This clip grips one end of a 10 × 38 mm cartridge fuse and connects it to the wiring; the same clip must serve both ends. It carries 3 A continuously. Take the point on the moulded deck below the fuse's middle as datum. The fuse's axis is 15 mm above the deck. Its end cap is 10.3 mm in diameter and runs from 9.5 to 19 mm out. An end-stop wall at 19.6 to 21.4 mm has a slot 5.2 mm wide at the deck. Beyond it, at 30 mm, a 12 mm wide supply lug may be clamped by an M5 screw, and two push-on receptacles for 6.3 × 0.8 mm tabs must also connect. The deck has pilot holes for 2.9 mm screws at 14 mm and, at the end without a lug, also at 37 mm. Barriers stand 13.1 mm to either side. Pulling the cap out by hand should take 10 to 50 N. We use 12,000 a year.

Spring, conductor and push-on tabs in one piece save two joints for each fuse end. That fixes the strip at 0.8 mm, the tab thickness. Phosphor bronze springs well and conducts well enough, and stamping suits 12,000 a year. It is tinned.

The jaws are 9 mm wide and bent to a 9.3 mm gap, so the cap spreads each by 0.5 mm. As a plain cantilever 14.6 mm long, a jaw has 3 × 110,000 × 0.384 / 14.6³ = 41 N/mm. The bends soften that to an estimated 32, giving 16 N a jaw. Pull-out is then an estimated 20 to 40 N, to be tested. Lips flared by 30° guide the cap in.

A 5 mm neck passes the slot and is keyed by it. Its 4 mm² carries 0.75 A/mm². The 12 mm tail behind has a 5.5 mm hole for the lug's screw; 3.2 mm holes in the tail and between the jaws take the small ones. Two tabs stand up 9.5 mm to each side, with detent holes.

The model, in FreeCAD:

```python
"""Fuse clip. Two jaws, as bent before the fuse's cap spreads them, in one piece with two push-on tabs."""

import FreeCAD as App
import Part
from FreeCAD import Vector
from math import copysign, cos, radians, sin, tan

CLEAR = {3: 3.2, 4: 4.5, 5: 5.5, 12: 13}
BLADE_W = 6.3
BLADE_T = 0.8
DETENT_D = 1.8
DETENT = 4.5
FUSE_D = 10.3
CLIP_Y, LUG_Y, TAIL_Y = 14, 30, 37  # from the middle of the fuse: clip screw, lug screw between the tabs, tail screw
CLIP_HOLES = (CLIP_Y, CLEAR[3]), (LUG_Y, CLEAR[5]), (TAIL_Y, CLEAR[3])
NECK_W, TAIL_W, TAIL_ENDS, TAP_X, TAP_H = 5, 12, (23, 42), 9.5, 11
CLIP_T, CLIP_R, CLIP_W, CLIP_AXIS, CLIP_PINCH = BLADE_T, 1.6, 9, 15, 0.5  # each jaw presses with 16 N
CLIP_BASE, CLIP_NECK, CLIP_WRAP, CLIP_LIP, CLIP_FLARE = 5, 4.25, 18, 3, 30


def symmetric(*half):
    return [(-u, v) for u, v in reversed(half)] + list(half)


JAW_X = (FUSE_D + CLIP_T) / 2 / cos(radians(CLIP_WRAP)) - CLIP_PINCH
JAW_H = (JAW_X - CLIP_NECK) / tan(radians(CLIP_WRAP))
CLIP_FACE = symmetric((CLIP_BASE, CLIP_T / 2), (CLIP_NECK, CLIP_AXIS - JAW_H), (JAW_X, CLIP_AXIS), (CLIP_NECK, CLIP_AXIS + JAW_H),
                      (CLIP_NECK + CLIP_LIP * sin(radians(CLIP_FLARE)), CLIP_AXIS + JAW_H + CLIP_LIP * cos(radians(CLIP_FLARE))))
CLIP_RADII = [CLIP_R, FUSE_D / 2, *[CLIP_R] * 4, FUSE_D / 2, CLIP_R]
TAB_FACE = symmetric((TAP_X, CLIP_T / 2), (TAP_X, TAP_H))


def bent(line, start, end, t, radii):
    """Sheet bent along a middle line in XZ, from start to end along Y."""
    points = [Vector(x, start, z) for x, z in line]
    along = [(b - a).normalize() for a, b in zip(points, points[1:])]
    normals = [Vector(-d.z, 0, d.x) for d in along]
    sides, starts, ends = [], [], []
    for side in (t / 2, -t / 2):
        edges = []
        last = points[0] + normals[0] * side
        starts.append(last)
        for i, radius in enumerate(radii):
            before, after = normals[i], normals[i + 1]
            middle = (before + after).normalize()
            r = copysign(radius + t / 2, along[i + 1].dot(before))  # positive where the line turns left
            centre = points[i + 1] + middle * (r / middle.dot(before))
            a, b, c = [centre + n * (side - r) for n in (before, middle, after)]
            edges += [Part.LineSegment(last, a).toShape(), Part.Arc(a, b, c).toShape()]
            last = c
        ends.append(points[-1] + normals[-1] * side)
        edges.append(Part.LineSegment(last, ends[-1]).toShape())
        sides.append(edges)
    left, right = sides
    profile = Part.Wire(left + [Part.LineSegment(*ends).toShape()] + right[::-1] + [Part.LineSegment(*starts).toShape()])
    return Part.Face(profile).extrude(Vector(0, end - start, 0))


def clip_tail():
    """The flat of a clip, from its jaws to its tabs and lug."""
    neck = Part.makeBox(NECK_W, LUG_Y - CLIP_Y, CLIP_T, Vector(-NECK_W / 2, CLIP_Y, 0))
    tail = Part.makeBox(TAIL_W, TAIL_ENDS[1] - TAIL_ENDS[0], CLIP_T, Vector(-TAIL_W / 2, TAIL_ENDS[0], 0))
    tail = tail.makeFillet(1, [e for e in tail.Edges if e.BoundBox.ZLength > CLIP_T / 2])
    return neck.fuse(tail)


tabs = bent(TAB_FACE, LUG_Y - BLADE_W / 2, LUG_Y + BLADE_W / 2, CLIP_T, [CLIP_R] * 2)
tabs = tabs.makeChamfer(1, [e for e in tabs.Edges if e.CenterOfMass.z > TAP_H - 0.01 and e.BoundBox.YLength < 0.01])
tabs = tabs.cut(Part.makeCylinder(DETENT_D / 2, 2 * TAP_X + 2, Vector(-TAP_X - 1, LUG_Y, TAP_H - DETENT), Vector(1, 0, 0)))
jaws = bent(CLIP_FACE, CLIP_Y - CLIP_W / 2, CLIP_Y + CLIP_W / 2, CLIP_T, CLIP_RADII)
clip = tabs.multiFuse([jaws, clip_tail()]).removeSplitter()
for y, size in CLIP_HOLES:
    clip = clip.cut(Part.makeCylinder(size / 2, 3 * CLIP_T, Vector(0, y, -CLIP_T)))

result = clip.removeSplitter()
Part.show(result)
```
